A wall-mounted distribution board for dry indoor rooms needs a removable lower end, 1,200 a year, which the installer takes off and cuts for cables on the bench so that no swarf falls inside; we buy no press tools for large sheet pieces. With the box on its back, and measured from the middle of the end's lower edge (the one at the wall), on the outer face, it covers a box end 508 mm wide and 120 mm high, meets M4 threads at (±242, 35), (±242, 90), (±205, 12) and (0, 12), and completes the front rim between side rims 462 mm apart, with the door opening starting 22 mm in. It also carries one end of a 3.6 kg inner cover, whose underside lies 103.5 mm up and starts 24 mm in, with M6 screws 35 mm in at ±128 mm; no outside gap may pass a 1 mm wire. The end is bare to the touch on a 400 V board, so it must be earthed through its screws.

The end has to close the box, finish its rim and carry the inner cover, yet come off as one piece. I fold all three from one 1.5 mm DC01 sheet, laser cut and bent three times on the brake, so it needs no press tool; then it is powder coated.

The rim runs 22 mm inward, drops, and continues as a 24 mm ledge with its top at 103.5 mm. The ledge's bend ends 23.5 mm in, so the cover, which starts at 24, lies on flat metal. Two 8.7 mm holes in the ledge take M6 clinch nuts, because nobody can reach behind it once the box is closed.

The folded part is 461 mm wide and leaves 0.5 mm to each side rim. The reliefs beside its first bend are 0.8 mm wide, too narrow for a 1 mm wire. Seven 5.2 mm holes let the plate shift 0.6 mm on its M4 screws to line up. A serrated washer under each screw's head bites through the coat and earths the plate, so the installer must put all seven back. The face stays blank, so only the entries that are needed get cut.

The part in build123d (millimetres):

```python
"""End plate. Removable end, with its rim and ledge. Origin: outer face, middle of the lower edge; the box is toward -x."""

from build123d import *

BOX_L, BOX_W, BOX_D = 700, 508, 120
SHEET, BEND_R = 1.5, 1.5  # box, door and inner cover
FOLD = SHEET + BEND_R  # outside radius of their bends
SEAM = 0.5
SIDE_RIM, END_RIM = 23, 22
OPENING_Y = BOX_W / 2 - SIDE_RIM
END_SCREW_IN, END_HOLE = 12, 5.2
END_SCREWS = [(s * (BOX_W / 2 - END_SCREW_IN), z) for s in (-1, 1) for z in (35, 90)]
END_SCREWS += [(y, END_SCREW_IN) for y in (-205, 0, 205)]
LEDGE = 24  # the inner cover lies on it
END_RELIEF = 0.8  # width of the reliefs beside the first bend; lets no 1 mm wire through (IP4X)
FRONT_RECESS = 15
FRONT_Z = BOX_D - FRONT_RECESS - SHEET  # the inner cover's underside
FRONT_SCREW_X = 315
FRONT_SCREW_Y = 128
CLINCH = {4: (5.4, 7.9, 2), 5: (6.4, 8.7, 2), 6: (8.7, 11, 4)}  # shank, body, high
CUT = Mode.SUBTRACT
SIDES = (-1, 1)


def folded(plane, corners, thick=SHEET, radius=BEND_R):
    """Section of a bent strip whose middle runs through the corners; radius is the inside one."""
    path = [Vector(corner) for corner in corners]
    ways = [(b - a).normalized() for a, b in zip(path, path[1:])]
    left, right, rounds = [], [], []
    for point, a, b in zip(path, [ways[0], *ways], [*ways, ways[-1]]):
        mitre = Vector(0, 0, 1).cross(a + b) * (thick / 2 / (1 + a.dot(b)))
        left.append(point + mitre)
        right.append(point - mitre)
        if turn := a.cross(b).Z:
            rounds += [(left[-1], radius + thick * (turn < 0)), (right[-1], radius + thick * (turn > 0))]
    with BuildSketch(plane) as section:
        Polygon(*right, *left[::-1], align=None)
        for corner, size in rounds:
            fillet(section.vertices().sort_by_distance(corner)[0], size)
    return section.sketch


mid = SHEET / 2
step = [(-mid, 0), (-mid, BOX_D - mid), (mid - END_RIM, BOX_D - mid), (mid - END_RIM, FRONT_Z - mid),
        (-END_RIM - LEDGE, FRONT_Z - mid)]
with BuildPart() as plate:
    with BuildSketch(Plane.YZ):
        RectangleRounded(BOX_W, BOX_D, FOLD, align=(Align.CENTER, Align.MIN))
        with Locations((0, BOX_D)):
            Rectangle(2 * (OPENING_Y - SEAM + END_RELIEF), 2 * (FOLD + mid), mode=CUT)
    extrude(amount=-SHEET)
    extrude(folded(Plane.XZ, step), OPENING_Y - SEAM, both=True)
    with BuildSketch(Plane.YZ):
        with Locations(END_SCREWS):
            Circle(END_HOLE / 2)
    extrude(amount=-SHEET, mode=CUT)
    with Locations([(FRONT_SCREW_X - BOX_L / 2, s * FRONT_SCREW_Y) for s in SIDES]):
        Hole(CLINCH[6][0] / 2)

result = plate.part
```
